Design a truck's control panel. Datum: the truck's rear face and centre line; places across are positive to the left, facing forward. The panel starts at the rear, rises forward at 45° for 130 mm of height, then runs level. It lies on a wall 920 mm wide with 110 mm corner radii, and reaches 329 mm forward beside a mast 650 mm wide, whose rear is 210 mm forward.

Measured up the slope, it takes: a screen at 90 mm, centred, body 256 × 140 mm, screws on 271 × 100 mm; stop buttons at 90 mm, ±375 across; a key switch at 70 mm, −215 across; push buttons at 70 mm, 200 and 250 across. On the level part, 175 mm forward: a beacon at −100, a socket at 400, and a 40 mm grommet at 140 for leads up the mast. All controls need 22.3 mm holes. The console must pull off rearward with those leads still plugged in. Stop buttons get struck. 200 a year.

Slope and level part are one sheet with a single bend, so no joint between them lets water or dirt into the electrics. It is 2 mm S235, laser-cut with all its openings. The bend above and the weld to the wall below stiffen the sheet round the stop buttons, which get struck.

Where the 45° slope meets the wall's round corners, the wall's outline becomes an ellipse. The lower edge is cut to it, so the panel can be welded to the wall without gaps.

A notch 652 mm wide clears the mast by 1 mm a side. Its rear edge lies 1 mm behind the mast's rear too: without that gap, a small error in welding or bending keeps the console from sliding home. The screen's opening is 260 × 144 mm, 2 mm clear all round. From the grommet's 40 mm hole a 34 mm slot runs forward into the mast's notch: once the grommet is out, the console slides rearward and the leads pass through the slot. With the grommet in, the bare slot still stays open for over 10 mm between the grommet's lip and the notch, and lets water and dirt into the electrics. So a self-adhesive rubber patch, 60 mm wide and 20 mm long, cut out round the lip, covers it; it comes off with the grommet.

The model, in CadQuery:

```python
"""Console top. x = 0 is the middle of the mast, 270 mm ahead of the truck's rear face; y points to the left, and z = 0 is the floor."""

import math
import cadquery as cq

MAST_HALF = 325
RAIL_DEPTH = 119
MAST_X = RAIL_DEPTH / 2
BODY_REAR, BODY_HALF, BODY_TOP, CORNER_R = -270, 460, 1305, 110
CONSOLE_T, CONSOLE_Z, SLOPE_Z, SLOPE = 2, 1117, 1175, 45
FRAME_TOP = BODY_TOP - CONSOLE_T
SCREEN_AT = (0, 90)
SCREEN_CUT = (260, 144)
SCREEN_SCREWS = (271, 100)
STOP_AT = ((-375, 90), (375, 90))
KEY_AT, BUTTON_AT = (-215, 70), ((200, 70), (250, 70))
PENDANT_AT = (-95, 400)  # x and y of the hand control's socket
CONTROL_HOLE = 22.3
BEACON_AT = (-95, -100)
GROMMET_AT = (-95, 140)
GROMMET = (40, 32)
CLEAR = {3: 3.4, 4: 4.5, 5: 5.5, 6: 6.6, 8: 9, 10: 11, 12: 13.5, 16: 17}
SIDES = (-1, 1)


def block(x, y, z):
    """A box between two values on each axis."""
    size = [abs(b - a) for a, b in (x, y, z)]
    return cq.Workplane("XY").box(*size).translate(tuple(sum(span) / 2 for span in (x, y, z)))


def about(half):
    return -half, half


def polar(radius, angle, at=(0, 0)):
    return at[0] + radius * math.cos(math.radians(angle)), at[1] + radius * math.sin(math.radians(angle))


def slope_plane():
    """The console's face: its x runs up the slope, its z stands out of it."""
    (ux, uz), (nx, nz) = polar(1, SLOPE), polar(1, SLOPE + 90)
    return cq.Plane(origin=(BODY_REAR, 0, SLOPE_Z), xDir=(ux, 0, uz), normal=(nx, 0, nz))


def console_body(drop):
    """The body's top, so far under its outer face."""
    x, z = polar(drop, SLOPE - 90, (BODY_REAR, SLOPE_Z))
    slope, rear = math.tan(math.radians(SLOPE)), BODY_REAR - 20
    ridge = (x + (BODY_TOP - drop - z) / slope, BODY_TOP - drop)
    return (
        cq.Workplane("XZ")
        .polyline([(rear, CONSOLE_Z), (MAST_X, CONSOLE_Z), (MAST_X, ridge[1]), ridge, (rear, z - (x - rear) * slope)])
        .close()
        .extrude(BODY_HALF, both=True)
        .edges(cq.selectors.NearestToPointSelector((ridge[0], 0, ridge[1])))
        .fillet(3 * CONSOLE_T - drop)
    )


CORNER_AT = (BODY_REAR + CORNER_R, BODY_HALF - CORNER_R)

face = slope_plane()
start, reach = CONSOLE_T * math.tan(math.radians(SLOPE)), CORNER_R / math.cos(math.radians(SLOPE))
top = console_body(0).cut(console_body(CONSOLE_T))

# its lower edge follows the wall round the corners
edge = (
    cq.Sketch()
    .push([((reach - start - CORNER_R) / 2, 0)])
    .rect(reach - start + CORNER_R, 4 * BODY_HALF)
    .push([((reach - start) / 2, 0)])
    .rect(reach + start, 2 * CORNER_AT[1], mode="s")
    .push([(reach - start, side * CORNER_AT[1]) for side in SIDES])
    .ellipse(reach, CORNER_R, mode="s")
)
top = top.cut(cq.Workplane(face).placeSketch(edge).extrude(20, both=True))

top = top.cut(block((-MAST_X - 1, MAST_X), about(MAST_HALF + 1), (SLOPE_Z, BODY_TOP)))  # clears the mast by 1 at its sides and rear

screen = (
    cq.Workplane(face)
    .center(*SCREEN_AT[::-1])
    .rect(*SCREEN_CUT[::-1])
    .extrude(-CONSOLE_T)
    .edges("|(-1,0,1)")
    .fillet(3)
)
screws = (
    cq.Workplane(face)
    .center(*SCREEN_AT[::-1])
    .rarray(*SCREEN_SCREWS[::-1], 2, 2)
    .circle(CLEAR[3] / 2)
    .extrude(-CONSOLE_T)
)
controls = (
    cq.Workplane(face)
    .pushPoints([at[::-1] for at in (*STOP_AT, KEY_AT, *BUTTON_AT)])
    .circle(CONTROL_HOLE / 2)
    .extrude(-CONSOLE_T)
)
top = top.cut(screen).cut(screws).cut(controls)

deck = cq.Workplane("XY", origin=(0, 0, BODY_TOP))
top = top.cut(deck.pushPoints([BEACON_AT, PENDANT_AT]).circle(CONTROL_HOLE / 2).extrude(-CONSOLE_T))
top = top.cut(deck.pushPoints([GROMMET_AT]).circle(GROMMET[0] / 2).extrude(-CONSOLE_T))
top = top.cut(
    block((GROMMET_AT[0], 0), [GROMMET_AT[1] + y for y in about(GROMMET[1] / 2 + 1)], (FRAME_TOP, BODY_TOP))
)  # the console slides off the mast's leads; a rubber patch covers the slot

result = top
```
